The fixed seat of our sun lounger needs its lying surface.

It hangs between two parallel aluminium rails, 1,239 mm long, whose grooves are 576 mm apart, centre to centre. Each groove opens upward and has a 7 mm round pocket, centred 4.9 mm below the rail's top, under a neck 3 mm wide with rounded lips. Loose 4 mm plastic rods are available to go in the pockets. The rails' ends are open until caps are fitted.

Bowed crossbars pass beneath, 85 mm below the surface at mid-width. A 110 kg user must not feel them. The proof load is 1,600 N at the hips.

Wet swimwear, sun cream, chlorine and five summers of sun are normal use. The surface should dry quickly, and a worn one must be replaceable on the same frame. 20,000 a year.

A mesh of PVC-coated polyester lets water through and stands sun and pool water. It is cut flat, folded and sewn.

Each long edge is folded into a loop around a 4 mm rod. With cloth on both sides that makes 5 mm, which cannot pull up through a 3 mm neck, yet the sling still slides out endwise. The pull is real: with 70 mm of sag, 1,600 N draws each edge inward with 800 x 286 / 70 = 3.3 kN. The loop's hem therefore returns 22 mm under the panel for its seam.

The short ends have 16 mm hems, which stop 23 mm from the long edges as drawn, so that they stay out of the loops. The side hems' edges, drawn 22 mm in, are sewn 10 mm further in on the panel, and so lap the end hems by 9 mm: three plies at each corner. Each long edge comes in by half of those 10 mm, which leaves a sewn side hem 27 mm wide.

Tension is set by sewing. Small nicks mark where each loop's edge is stitched, so that the sling comes out 10 mm narrower than its grooves. About 4 mm of that draws the rods up under the necks, and 6 mm stretches the mesh by 1%. Whether sag stays below 85 mm depends on the mesh's stiffness, and must be tested.

The part in CadQuery (millimetres):

```python
"""Seat sling, drawn unstretched, before its side hems are drawn in to the nicks.

The origin is at mid-width and mid-length, at the middle of the rails' height, 15 below their top.
"""

import math

import cadquery as cq

WIDTH = 640
TUBE_W = 22
CLEAR_W = WIDTH - 2 * TUBE_W
RAIL_W = 20
RAIL_H = 30
POCKET_WALL = 1.4
POCKET_D = 7
NECK = 3
LIP_R = 0.5
POCKET_Z = RAIL_H / 2 - POCKET_WALL - POCKET_D / 2
SEAT_X = (CLEAR_W - RAIL_W) / 2  # the seat rails are welded to the side rails
SEAT_ENDS = (35, 1274)
CLOTH_T, PLY, SIDE_HEM, END_HEM = 0.5, 0.6, 22, 16
SEWN_IN, NICK = 10, 3
SEAT_CLOTH = SEAT_ENDS
SPLINE_D = 4
LOOP_R, FOLD_R = (SPLINE_D + CLOTH_T) / 2, 1.5 * CLOTH_T  # of the cloth's middle
LIP_X, LIP_Y = -NECK / 2 - LIP_R, RAIL_H / 2 - LIP_R
CLOTH_Z = LIP_Y + FOLD_R + PLY
LOOP_FOLDS = [(-90, FOLD_R + PLY, LIP_Y - POCKET_Z - LOOP_R - FOLD_R), (90, FOLD_R, LOOP_R - FOLD_R - PLY),
              (-270, LOOP_R, LIP_Y - POCKET_Z), (90, FOLD_R, SIDE_HEM)]
END_FOLDS = [(-180, FOLD_R, END_HEM)]
HEM_NOTCH = SIDE_HEM + 1  # the end hems stop short of the loops; the side hems, once sewn to the nicks, lap them by 9


def folded(plane, half, folds):
    """Section of one half of a cloth, from its middle to its folded edge."""
    # points along the cloth's middle, each with its heading
    x, z, heading = half, CLOTH_Z, 0
    run = [(0, CLOTH_Z, 0)]
    for angle, radius, length in folds:
        r = math.copysign(radius, angle)
        cx, cz = x - r * math.sin(heading), z + r * math.cos(heading)
        for turn in (0, angle / 2, angle):
            a = heading + math.radians(turn)
            run.append((cx + r * math.sin(a), cz - r * math.cos(a), a))
        x, z, heading = run[-1]
        x, z = x + length * math.cos(heading), z + length * math.sin(heading)
    run.append((x, z, heading))

    # out along one face of the cloth and back along the other
    t = CLOTH_T / 2
    out = [(x - t * math.sin(a), z + t * math.cos(a)) for x, z, a in run]
    back = [(x + t * math.sin(a), z - t * math.cos(a)) for x, z, a in reversed(run)]
    section = cq.Workplane(plane).moveTo(0, CLOTH_Z)
    for points in (out, back):
        section = section.lineTo(*points[0])
        for i in range(1, len(points) - 1, 3):
            section = section.lineTo(*points[i]).threePointArc(points[i + 1], points[i + 2])
        section = section.lineTo(*points[-1])
    return section.close()


rail_x = SEAT_X
ends = SEAT_CLOTH

edge, half = rail_x + LIP_X, (ends[1] - ends[0]) / 2
sides = folded("XZ", edge, LOOP_FOLDS).extrude(half, both=True).mirror("YZ", union=True)
hems = folded("YZ", half, END_FOLDS).extrude(edge - HEM_NOTCH, both=True).mirror("XZ", union=True)
nicks = (
    cq.Workplane("XY", origin=(0, 0, CLOTH_Z - 2 * FOLD_R))
    .rarray(2 * (edge - SIDE_HEM - SEWN_IN), 2 * (half - END_HEM), 2, 2)
    .polygon(4, 2 * NICK)
    .extrude(CLOTH_T, both=True)
)

result = sides.union(hems).cut(nicks)
```
